A competition robot needs an upright wall along one side of its chassis, to carry a motor controller and the main switch. One is needed.

Datum: X along the side rail from its middle, Y inboard from the rail's outer face, Z up from the rail's top.
- Rail: flat top, 406 mm long, M4 bolts at X ±25 and ±190, Y 11.5.
- Controller (143 x 103 mm, 210 g): its back stands upright at Y 23.3, facing inboard; M3 bolts at X -151 and -23, Z 40 and 128.
- Switch housing: 48 mm long, stands on a level face at Z 140; screws from below, for 3.4 mm holes, at X -196 and -162, Y 33. The switch's centre is at Y 47.
- A hand may hit the switch with 50 N.
- Wheels turn beside the rail, so nothing may pass Y 0.
- Used indoors, and handled often.

The controller wants an upright face, the rail and the switch level ones, so one sheet bent to a Z does all three jobs. I laser and bend it from 2.28 mm 5052-H32, which folds without cracking, and powder-coat it against handling.

The foot turns outboard on to the rail, and ends 1 mm short of the rail's outer face. The top flange turns inboard and is 20 mm wide. It stiffens the wall's upper edge and carries the housing; its screw holes lie 12 mm from the wall's outer face, well clear of the bend.

A 50 N blow acts about 24 mm from the wall: 1.2 N m. Spread over the housing's 48 mm, that is about 29 MPa at the bend, far below yield. The wall runs the rail's full 406 mm, so all four foot bolts hold it.

The model, in CadQuery:

```python
"""Far panel. Here the rail's outer face is at Y = -145 and its top at Z = 104; X is the brief's."""

import cadquery as cq

WALL = 2.28
BEND_R = {WALL: 2.4}
CLEAR = {3: 3.4, 4: 4.5}
RAIL_HALF = 203
RAIL_OUT = 145
RAIL_TOP = 104
FOOT_Y, FOOT_BOLTS = 133.5, (-190, -25, 25, 190)
PANEL_T, UPPER_Y, UPPER_TOP, UPPER_FLANGE = WALL, 124, 244, 20
HUB_HOLES = (64, 44)
WALL_HUB = (87, 188)
SWITCH_X = 179
SWITCH_SCREWS = (-17, 17)
FLANGE_SCREW_Y = 112

r = BEND_R[PANEL_T]
outer_r = r + PANEL_T

# The section of a bent sheet
panel = (
    cq.Workplane("YZ")
    .moveTo(1 - RAIL_OUT, RAIL_TOP)
    .lineTo(PANEL_T - UPPER_Y - outer_r, RAIL_TOP)
    .tangentArcPoint((outer_r, outer_r))
    .lineTo(PANEL_T - UPPER_Y, UPPER_TOP - PANEL_T - r)
    .tangentArcPoint((r, r))
    .lineTo(UPPER_FLANGE - UPPER_Y, UPPER_TOP - PANEL_T)
    .lineTo(UPPER_FLANGE - UPPER_Y, UPPER_TOP)
    .lineTo(outer_r - UPPER_Y, UPPER_TOP)
    .tangentArcPoint((-outer_r, -outer_r))
    .lineTo(-UPPER_Y, RAIL_TOP + PANEL_T + r)
    .tangentArcPoint((-r, -r))
    .lineTo(1 - RAIL_OUT, RAIL_TOP + PANEL_T)
    .close()
    .extrude(RAIL_HALF, both=True)
)

panel = (
    panel.copyWorkplane(cq.Workplane("XY", origin=(0, 0, RAIL_TOP + PANEL_T)))
    .pushPoints([(x, -FOOT_Y) for x in FOOT_BOLTS])
    .hole(CLEAR[4], PANEL_T)
)
panel = (
    panel.copyWorkplane(cq.Workplane("XY", origin=(0, 0, UPPER_TOP)))
    .pushPoints([(-SWITCH_X + x, -FLANGE_SCREW_Y) for x in SWITCH_SCREWS])
    .hole(CLEAR[3], PANEL_T)
)
panel = (
    panel.copyWorkplane(cq.Workplane("XZ", origin=(0, -UPPER_Y, 0)))
    .pushPoints([(i * HUB_HOLES[0] - WALL_HUB[0], WALL_HUB[1] + j * HUB_HOLES[1]) for i in (-1, 1) for j in (-1, 1)])
    .hole(CLEAR[3], PANEL_T)
)

result = panel
```
